At the middle joint of a prosthetic finger a tendon must turn round the joint pin, and a return spring needs a core to sit on. One small part shall serve both.

Datum: middle of the joint, y along its 5 mm steel pin. The nylon segment leaves a slot from y −3.9 to 2.9, with a radius of 5.6 mm. The tendon is a 1.2 mm cord. Its centre must run at 4.75 mm radius and y 1.75, which sets how far the joint follows the knuckle.

A flat steel link, 0.5 mm thick with a 6.5 mm hole, lies at y 2.3 to 2.8 and must be centred on the pin. It holds the cord's end, so the cord's whole pull comes back to the pulley through that hole. The coil spring fills y −3.8 to 0.6; it is 9 mm inside with the finger nearly straight and tightens as the finger bends.

The cord pulls with up to 920 N in an accident. The joint turns through 98° and back, thousands of times, without oil. We need 250 a year.

It sits loose and dry on a steel pin, so I choose brass C360, which also turns cleanly in one setting. The link hands the pull of the cord's end back to the pulley, so 920 N are left to press on 5 x 6.6 mm of pin, a mean of 28 MPa. But in a full fist the cord hardly bends round the pulley, and the load comes through the link, 0.25 mm from the pulley's end. On that end alone the pressure would fall from a peak of 491 MPa to nothing over 0.75 mm. Half-hard C360 yields at some 310 MPa, so the bore's edge beds in until 0.6 mm of it carry the load: 5 x 0.6 x 310 makes 930 N, and some 10 N at the far end keep the pulley from tipping. It holds, but such an accident can leave a dent in the bore's edge.

The groove's floor is 8.3 mm across, which puts the middle of a 1.2 mm cord at 4.75 mm radius. On one side a 10.7 mm rim holds the cord, with a flank that flares outward so the cord finds its way in. On the other side there is no rim: the steel link itself closes the groove. That saves the width of a second flange in a 6.8 mm slot.

The link sits on a 6.47 mm shoulder, flush with the pulley's end. There 920 N press on 6.47 x 0.5 mm, which makes 284 MPa. Half-hard bar bears that with little to spare, and softer bar will not do.

The rest is the spring's core, 8.4 mm across. It leaves 0.3 mm a side for the coil to tighten. The bore is 5.03 mm, so the pulley idles on the pin, and the whole is 6.6 mm long, with 0.1 mm free at each end.

The part in build123d (millimetres):

```python
"""Tendon pulley. The pin's axis is Z here: z is the brief's y, from the middle of the joint."""

import math
from build123d import *

RUN = 0.03
CORD_D = 1.2
PULLEY_ROOT = 8.3
JOINT_PIN_D = 5
PULLEY_D, PULLEY_ENDS, PULLEY_RIM, ARBOR_D, PULLEY_GROOVE = 10.7, (-3.8, 2.8), 2.1, 8.4, (1.3, 1.6)  # the groove: twice its flank's distance from PULLEY_Y, upright to the cord's middle, then flaring to the rim; the link is its other side
LINK_T = 0.5
LINK_BORE = 6.5


def broken(profile):
    """A profile of (radius, z) or (radius, z, chamfer), with its chamfers worked in."""
    out = []
    for k, (r, z, *size) in enumerate(profile):
        if not size:
            out.append((r, z))
            continue
        for other in (profile[k - 1], profile[(k + 1) % len(profile)]):
            far = math.hypot(other[0] - r, other[1] - z)
            out.append((r + (other[0] - r) * size[0] / far, z + (other[1] - z) * size[0] / far))
    return out


PULLEY_Y = PULLEY_ENDS[1] - PULLEY_RIM / 2
LINK_Y = PULLEY_ENDS[1] - LINK_T
PULLEY_BORE = JOINT_PIN_D + RUN  # it idles on the pin
PULLEY_FLANK = [(d / 2, PULLEY_Y - wide / 2) for d, wide in ((PULLEY_D, PULLEY_GROOVE[1]), (PULLEY_ROOT + CORD_D, PULLEY_GROOVE[0]), (PULLEY_ROOT, PULLEY_GROOVE[0]))]
LINK_SEAT = (LINK_BORE - RUN) / 2
PULLEY_PROFILE = broken([(PULLEY_BORE / 2, PULLEY_ENDS[0], 0.4), (ARBOR_D / 2, PULLEY_ENDS[0], 0.3), (ARBOR_D / 2, PULLEY_ENDS[1] - PULLEY_RIM), (PULLEY_D / 2, PULLEY_ENDS[1] - PULLEY_RIM),
                         *PULLEY_FLANK, (PULLEY_ROOT / 2, LINK_Y), (LINK_SEAT, LINK_Y), (LINK_SEAT, PULLEY_ENDS[1]), (PULLEY_BORE / 2, PULLEY_ENDS[1])])
profile = PULLEY_PROFILE

with BuildPart() as part:
    with BuildSketch(Plane.XZ):
        Polygon(*profile, align=None)
    revolve(axis=Axis.Z)

result = part.part
```
